Design the lift-off lid of a snare drum case that is held shut by one strap. Datum: the lid's face plane, on the axis of its D shape.

- The tub's rim comes 5.7 mm behind the face: outside radius 217.4 mm, flat side 213.4 mm from the axis, 1° of draft. Its crown and flat side have channels 48 mm wide and 6 mm deep. At both, the rim is notched 64 mm wide and 6 mm deep.
- A handle plate on the crown begins 63 mm behind the face.
- The strap, 38 mm wide, crosses the face from crown to flat side and pulls with up to 700 N.
- Its buckle is 48 mm wide, from 115 to 190 mm toward the crown, and is pinched from both sides.
- An oval badge, 84 × 40 × 0.5 mm, sits 144 mm to the right.
- Lids must nest in the next case's back, which can be shaped to suit.
- The lid fits one way, sheds splashes, survives frost and fits a 457 mm carton.
- Yearly need: 5,000.

A broad, shallow shell at this volume suits rotational moulding in polyethylene, 3.2 mm thick, in one mould with the tub.

The skirt is 60 mm deep, which overlaps the tub by 54 mm and stops 3 mm short of the handle plate. The outside radius is 223 mm, so the case is 446 mm wide. The tub's rim goes in with 1.5 mm of play a side and seats in the rounded inside corner.

A channel 41 mm wide and 6 mm deep guides the strap. Inside, it forms ridges that nest in the tub's channels. Round the buckle it opens into a pocket 78 mm wide, which gives the fingers 15 mm on each side.

A large plain face would be floppy, so I raise an X by 8 mm. It stiffens the face and gives the next case something to locate on. The badge lies in the right-hand bay between its arms, in a seat 2 mm deep, out of the way of rubbing.

The part in CadQuery (millimetres):

```python
"""Lid. The origin is in the middle of the rim, 60 mm behind the face plane;
z runs toward the face, y toward the crown, and x to the right as seen from the front."""

import cadquery as cq
from math import cos, radians, sin, tan

WALL = 3.2
DRAFT = 1
SLOPE = tan(radians(DRAFT))
LID_R, LID_FLAT, LID_DEPTH = 223, 219, 60  # at the rim
FLANK, CORNER_R, EDGE_R = 30, 20, 10  # the flanks lean in to the flat side
STEP, STEP_DRAFT, STEP_R, ROOT_R = 8, 15, 5, 3  # stacking relief
STEP_SET_BACK = 0.5  # the relief runs out just inside the wall
WAIST, ARM_KNEE, ARM_ANGLE = 46, 108, 48  # the raised X, at its foot
BAY_TIP, BAY_KNEE, BAY_HALF, BEND_R = 80, 152, 56, 18
CHANNEL_W, CHANNEL_D, CHANNEL_DRAFT = 41, 6, 20
CHANNEL_R, LIP_R, GROOVE_R = 8, 3.5, 1.5
POCKET_W, POCKET_FROM, POCKET_TO, POCKET_RAMP = 78, 90, 200, 20  # finger room round the buckle
BADGE_X = 144
BADGE_L = 84
BADGE_W = 40
BADGE_SINK = 2
BADGE_RIM = 2
FAR = 260  # beyond the rim
FOAM = 10


def corner_x(r, flat):
    """Where a flank that is tangent to radius r meets the flat side."""
    return (r - flat * sin(radians(FLANK))) / cos(radians(FLANK))


def outline(inset):
    """The D: a circle that runs out in two flanks to the flat side."""
    r, flat = LID_R - inset, LID_FLAT - inset
    c, s = cos(radians(FLANK)), sin(radians(FLANK))
    corner = corner_x(r, flat)
    return (
        cq.Sketch()
        .arc((r * c, -r * s), (0, r), (-r * c, -r * s))
        .segment((-corner, -flat))
        .segment((corner, -flat))
        .close()
        .assemble()
        .vertices("<Y")
        .fillet(max(CORNER_R - inset, FOAM / 2))
    )


def cross(knee):
    """The stacking X; its arms rise as far as the knee and then run level."""
    top = WAIST + knee * tan(radians(ARM_ANGLE))
    half = [
        (0, -WAIST), (knee, -top), (FAR, -top), (FAR, -BAY_HALF), (BAY_KNEE, -BAY_HALF),
        (BAY_TIP, 0), (BAY_KNEE, BAY_HALF), (FAR, BAY_HALF), (FAR, top), (knee, top),
    ]
    other_half = [(-x, -y) for x, y in half]
    bends = cq.selectors.BoxSelector((-BAY_KNEE - 1, -FAR, -1), (BAY_KNEE + 1, FAR, 1))
    return cq.Sketch().polygon([*half, *other_half, half[0]]).vertices(bends).fillet(BEND_R)


def creases(part, above=0.1):
    """The sharp edges of a part that lie above a height."""
    body = part.val()

    def is_crease(edge):
        middle = edge.positionAt(0.5)
        if middle.z <= above:
            return False
        faces = edge.ancestors(body, "Face").Faces()
        return faces[0].normalAt(middle).getAngle(faces[-1].normalAt(middle)) > radians(3)

    return part.edges().filter(is_crease)


def tub(inset, depth):
    return (
        cq.Workplane()
        .placeSketch(outline(inset))
        .extrude(depth, taper=DRAFT)
        .faces(">Z")
        .edges()
        .fillet(EDGE_R)
    )


def embossed_tub(inset, depth, plan, step):
    """A tub with the plan raised on its closed end."""
    foot = depth - EDGE_R - 2
    relief = (
        cq.Workplane(origin=(0, 0, foot))
        .placeSketch(plan)
        .extrude(3 * STEP, taper=STEP_DRAFT)
        .intersect(tub(inset + STEP_SET_BACK, depth + step))
    )
    relief = creases(relief, foot + 0.1).fillet(STEP_R)
    body = tub(inset, depth).union(relief)
    return creases(body).fillet(ROOT_R)


def flared(wire, grow, shift):
    """The solid from a closed wire to its wider copy, a shift away."""
    wide = wire.offset2D(grow, "intersection")[0].moved(cq.Location(shift))
    return cq.Solid.makeLoft([wire, wide])


def channel(inset, width, floor):
    """The room that the strap channel takes from crown, flat side and closed end."""
    top, bottom = LID_R - inset - CHANNEL_D, inset + CHANNEL_D - LID_FLAT
    rise = 2 * EDGE_R
    flare = rise * tan(radians(CHANNEL_DRAFT))
    side = (
        cq.Workplane("YZ", origin=(-width / 2, 0, 0))
        .polyline([
            (bottom - rise * SLOPE, -rise), (top + rise * SLOPE, -rise),
            (top - floor * SLOPE, floor), (bottom + floor * SLOPE, floor),
        ])
        .close()
        .val()
    )
    side = side.fillet2D(CHANNEL_R, [v for v in side.Vertices() if v.Z > 0])
    end = flared(side, rise, (-flare, 0, 0))
    spool = (
        cq.Workplane(obj=cq.Solid.extrudeLinear(side, [], cq.Vector(width, 0, 0)))
        .union(end)
        .union(end.mirror("YZ"))
    )
    return cq.Workplane().box(width + 2 * flare - 1, 2 * FAR, 2 * FAR).cut(spool)


def groove_edges(part, width, floor):
    def in_groove(edge):
        middle = edge.positionAt(0.5)
        return abs(abs(middle.x) - width / 2) < 0.01 or abs(middle.z - floor) < 0.01

    return creases(part).filter(in_groove)


def pocket_plan(z):
    neck, side = CHANNEL_W / 2, POCKET_W / 2
    right = [
        (neck, POCKET_FROM - 4), (neck, POCKET_FROM), (side, POCKET_FROM + POCKET_RAMP),
        (side, POCKET_TO - POCKET_RAMP), (neck, POCKET_TO), (neck, POCKET_TO + 4),
    ]
    left = [(-x, y) for x, y in reversed(right)]
    pocket = cq.Workplane(origin=(0, 0, z)).polyline(right + left).close().val()
    bends = [v for v in pocket.Vertices() if POCKET_FROM - 1 < v.Y < POCKET_TO + 1]
    return pocket.fillet2D(CHANNEL_R, bends)


def lid_body():
    floor = LID_DEPTH - CHANNEL_D
    raised = embossed_tub(0, LID_DEPTH, cross(ARM_KNEE), STEP)
    groove = channel(0, CHANNEL_W, floor)
    height = CHANNEL_D + 1
    pocket = flared(pocket_plan(floor), height * tan(radians(CHANNEL_DRAFT)), (0, 0, height))
    body = raised.cut(groove).cut(pocket)
    body = groove_edges(body, CHANNEL_W, floor).fillet(GROOVE_R)
    return creases(body).fillet(LIP_R)


def badge_seat(grow, z):
    return (
        cq.Workplane(origin=(BADGE_X, 0, z - BADGE_SINK))
        .ellipse(BADGE_L / 2 + grow + 0.5, BADGE_W / 2 + grow + 0.5)
        .workplane(offset=BADGE_SINK)
        .ellipse(BADGE_L / 2 + grow + BADGE_RIM, BADGE_W / 2 + grow + BADGE_RIM)
        .loft()
    )


lid = (
    lid_body()
    .solids()
    .faces("<Z")
    .shell(-WALL)
    .union(badge_seat(WALL / 2, LID_DEPTH - WALL))
    .cut(badge_seat(0, LID_DEPTH))
)

result = lid
```
